- Belt pulley on a servo motor at the back of a robot's forearm; two motors per arm use it, so 1,200 a year.
- Distances from the motor's mounting face.
- Motor shaft: 19 mm, shoulder at 4, end at 40, M6 thread in the end, 6 mm key standing 2.5 mm proud.
- A 26 mm washer on the end screw may bear on the pulley.
- Belt: 5MGT, 15 mm wide, running from 25 to 40, to a 42-tooth pulley at the same speed. That pulley has a rim on the side away from the motor.
- At assembly the belt already hangs in place, and the motor goes in with its pulley through a 97 mm hole.
- Peak torque 8.75 Nm, up to 3,470 rpm, frequent reversals. Dry and enclosed.

Equal speed means 42 teeth, 65.7 mm over the tips. The pulley has to slide into a hanging belt, so its free end has no rim. One 69 mm rim, 2 mm thick, stands on the motor's side, and the other pulley guides the belt's far edge. Everything passes the 97 mm hole easily.

The toothed part runs from 24 to 41 mm, 1 mm wider than the belt at each side. Because it ends 1 mm beyond the shaft, the washer clamps the pulley against the shaft's shoulder and not the shaft's own end.

C45 is turned, grooved on the mill, broached for the key and blackened. The hub behind the rim is 34 mm, which leaves 4.7 mm over the keyway. At 33.4 mm pitch radius the belt pull is 262 N, so nothing more is needed.

The model, in CadQuery:

```python
"""Motor pulley."""

import math
import cadquery as cq

LEAD_IN = 0.3
SHAFT_D, KEY = 19, (6, 2.5)  # wrist motor
BELT_PITCH = 5
BELT_LINE = 0.57
GROOVE_DEPTH, GROOVE_R, GROOVE_FLARE, GROOVE_TIP_R = 2.1, 1.55, 10, 0.5  # for 5MGT belts
MOTOR_TEETH, MOTOR_TRACK, MOTOR_RIM_D, MOTOR_RIM_T = 42, (24, 41), 69, 2
X = cq.Vector(1, 0, 0)


def polar(r, angle):
    return r * math.cos(math.radians(angle)), r * math.sin(math.radians(angle))


def pulley_d(teeth):
    return teeth * BELT_PITCH / math.pi - 2 * BELT_LINE


def groove_flank(teeth):
    """One flank of the groove on +x: the centre of the root's radius, the ends of the straight, and the run-out of the tip."""
    r = pulley_d(teeth) / 2
    along, normal = cq.Vector(polar(1, GROOVE_FLARE)), cq.Vector(polar(1, GROOVE_FLARE + 90))
    root = X * (r - GROOVE_DEPTH + GROOVE_R)
    beside = root + normal * (GROOVE_R + GROOVE_TIP_R)
    tip = beside + along * (math.sqrt((r - GROOVE_TIP_R) ** 2 - beside.dot(normal) ** 2) - beside.dot(along))
    last = math.degrees(math.atan2(tip.y, tip.x)) - 15
    leave = tip + cq.Vector(polar(GROOVE_TIP_R, last))
    out = leave + cq.Vector(polar(0.25, last + 90))
    return root, root + normal * GROOVE_R, tip - normal * GROOVE_TIP_R, leave, out


teeth = MOTOR_TEETH
start, end = MOTOR_TRACK

# hub, rim and toothed track, with a lead-in chamfer on every square outer corner
body = (
    cq.Workplane("XY", origin=(0, 0, 4))
    .circle(34 / 2)
    .extrude(start - MOTOR_RIM_T - 4)
    .faces(">Z")
    .workplane()
    .circle(MOTOR_RIM_D / 2)
    .extrude(MOTOR_RIM_T)
    .faces(">Z")
    .workplane()
    .circle(pulley_d(teeth) / 2)
    .extrude(end - start)
    .faces(">Z")
    .workplane()
    .hole(SHAFT_D)
    .faces("<Z or >Z")
    .edges()
    .chamfer(LEAD_IN)
    .edges(cq.selectors.RadiusNthSelector(-1))
    .chamfer(LEAD_IN)
)

# belt grooves
root, low, high, leave, out = groove_flank(teeth)
groove = (
    cq.Workplane("XY", origin=(0, 0, start))
    .moveTo(low.x, -low.y)
    .threePointArc((root.x - GROOVE_R, 0), (low.x, low.y))
    .lineTo(high.x, high.y)
    .tangentArcPoint((leave.x, leave.y), relative=False)
    .lineTo(out.x, out.y)
    .lineTo(out.x + 1, out.y)
    .lineTo(out.x + 1, -out.y)
    .lineTo(out.x, -out.y)
    .lineTo(leave.x, -leave.y)
    .tangentArcPoint((high.x, -high.y), relative=False)
    .close()
    .extrude(end - start)
)
grooves = (
    cq.Workplane("XY")
    .polarArray(0, 0, 360, teeth)
    .eachpoint(lambda loc: groove.val().moved(loc))
)

# DIN 6885 keyway on the +x side of the bore
key_way = cq.Workplane("XY").box(
    SHAFT_D / 2 + KEY[1] + 0.3, KEY[0], 50, centered=(False, True, False)
)

result = body.cut(grooves).cut(key_way)
```
